- Fixed half of a drone's direct-drive motor. Heights are from its mounting face.
- Mount: flat, 40 mm wide, with a 21 mm hole in the middle, four holes for M4 on a 36 mm circle, at 45° to its centre line, and a wire hole on that line, 44 mm from the axis.
- Bearings: 28 x 12 x 8 mm at 0.1 to 8.1 mm, and 24 x 12 x 6 mm at 24 to 30 mm. The shaft pulls up with 140 N.
- Stator: bore 72 mm, at 21 to 31 mm, torque 5 N m. Its windings stand 3 mm past each face and come no nearer the axis than 40 mm.
- Rotor: its skirt, 110 mm outside, begins at 16 mm; its fan is above 35 mm. Air is drawn up within 34 mm of the axis, through a 5 mm foam ring, and thrown down outside that.
- Up to 80 °C, wet.
- 1,200 a year.

Stator and bearings must share one axis, so this is a turned part, in 6061 for low weight and good heat flow.

Both bearings go in from below, each against a shoulder above it, so the shaft's upward pull seats the lower one. The seats are N7, drawn 0.02 mm under the rings' nominal size. As the rings may be 0.009 mm under size themselves, the fit lies between 0.028 mm tight and 0.002 mm loose. From 20 to 80 °C, aluminium outgrows a 28 mm steel ring by 0.02 mm, so most rings would come loose before that, and every ring is set in retaining compound, which holds it.

The stator is glued on a 71.94 mm spigot with a shoulder at 21 mm. Its 5 N m is 139 N at the spigot, or 0.06 MPa over 2,260 mm² of glue, which is very little. Six 11 mm holes, three on either side of the mount, let air in under the foam; the mount's edges cover 1.25 mm of four of them, which costs 4% of the inlet. Eight more at 44 mm radius let it out, and the phase wires use one of them. Four M4 threads, 9 mm deep, lie in a boss 13 mm high. The outer rim ends at 15 mm, 1 mm below the skirt.

The part in CadQuery (millimetres):

```python
"""Motor base."""

import math
import cadquery as cq

PITCH = {2.5: 0.45, 3: 0.5, 4: 0.7, 5: 0.8}
BASE_D, BASE_RIM_H, BASE_WALL, BASE_FLOOR, BASE_BREAK = 106, 15, 2, 2.5, 1.2
STATOR_BORE = 72
STATOR_Z = 21
STATOR_H = 10
STATOR_SEAT_D = 75
CARRIER_BORE = 68
BASE_BOSS, BASE_HUB, BASE_LIP_D = (44, 13), (29, 32), 21  # diameter and height
MOTOR_PCD, MOTOR_THREAD, VENT_R, VENT_D, VENTS = 36, 9, 44, 11, 8
TOP_BEARING = (24, 6)
LOW_BEARING = (28, 8)
BEARING_PRESS, BEARING_LOW, BEARING_TOP, BEARING_RELIEF_D = 0.02, 0.1, 30, 24.4  # N7 seats can come loose below 80 C, so retaining compound holds the rings


def turned(point, degrees):
    c, s = math.cos(math.radians(degrees)), math.sin(math.radians(degrees))
    return (point[0] * c - point[1] * s, point[0] * s + point[1] * c)


def ring_of(diameter, count, start=45):
    return [turned((diameter / 2, 0), start + k * 360 / count) for k in range(count)]


def pilot_depth(thread, depth):
    return depth + 3 * PITCH[thread]


def tap(points, thread, depth):
    """Cutter for blind threads up from points on the underside, with their deeper tapping holes."""
    threads = cq.Workplane("XY").pushPoints(points).circle(thread / 2).extrude(depth)
    pilot = round(thread - PITCH[thread], 1)
    return threads.union(cq.Workplane("XY").pushPoints(points).circle(pilot / 2).extrude(pilot_depth(thread, depth)))


def lathe(profile):
    """A solid of revolution about z from (radius, height) corners."""
    return cq.Workplane("XZ").polyline(profile).close().revolve(360, (0, 0), (0, 1))


AIR_INLETS = [turned(((BASE_BOSS[0] + CARRIER_BORE) / 4, 0), side + turn) for side in (90, 270) for turn in (-30, 0, 30)]  # on both sides of the mount
LOW_SEAT, TOP_SEAT = ((bearing[0] - BEARING_PRESS) / 2 for bearing in (LOW_BEARING, TOP_BEARING))
LOW_SHOULDER, TOP_MOUTH = BEARING_LOW + LOW_BEARING[1], BEARING_TOP - TOP_BEARING[1]
BEARING_SEAT = [(LOW_SEAT + 0.4, 0), (LOW_SEAT, 0.4), (LOW_SEAT, LOW_SHOULDER), (BEARING_RELIEF_D / 2, LOW_SHOULDER), (BEARING_RELIEF_D / 2, TOP_MOUTH - 0.8),
                (TOP_SEAT, TOP_MOUTH), (TOP_SEAT, BEARING_TOP), (BASE_LIP_D / 2, BEARING_TOP)]  # each ring has a shoulder above it, and the mount reaches under the lower one and keeps it in

rim, top = BASE_D / 2, STATOR_Z + STATOR_H
base = lathe([(rim - BASE_BREAK, 0), (rim, BASE_BREAK), (rim, BASE_RIM_H), (rim - BASE_WALL, BASE_RIM_H), (rim - BASE_WALL, BASE_FLOOR),
              (STATOR_SEAT_D / 2, BASE_FLOOR), (STATOR_SEAT_D / 2, STATOR_Z), (STATOR_BORE / 2 - 0.03, STATOR_Z), (STATOR_BORE / 2 - 0.03, top), (CARRIER_BORE / 2, top),
              (CARRIER_BORE / 2, BASE_FLOOR), (BASE_BOSS[0] / 2, BASE_FLOOR), (BASE_BOSS[0] / 2, BASE_BOSS[1]), (BASE_HUB[0] / 2, BASE_BOSS[1]), (BASE_HUB[0] / 2, BASE_HUB[1]),
              (BASE_LIP_D / 2, BASE_HUB[1]), *BEARING_SEAT[::-1]])
# the cooling air leaves here, and the phase wires pass
base = base.cut(cq.Workplane("XY").polarArray(VENT_R, 0, 360, VENTS).circle(VENT_D / 2).extrude(top))
base = base.cut(cq.Workplane("XY").pushPoints(AIR_INLETS).circle(VENT_D / 2).extrude(top))
base = base.cut(tap(ring_of(MOTOR_PCD, 4), 4, MOTOR_THREAD))

result = base
```
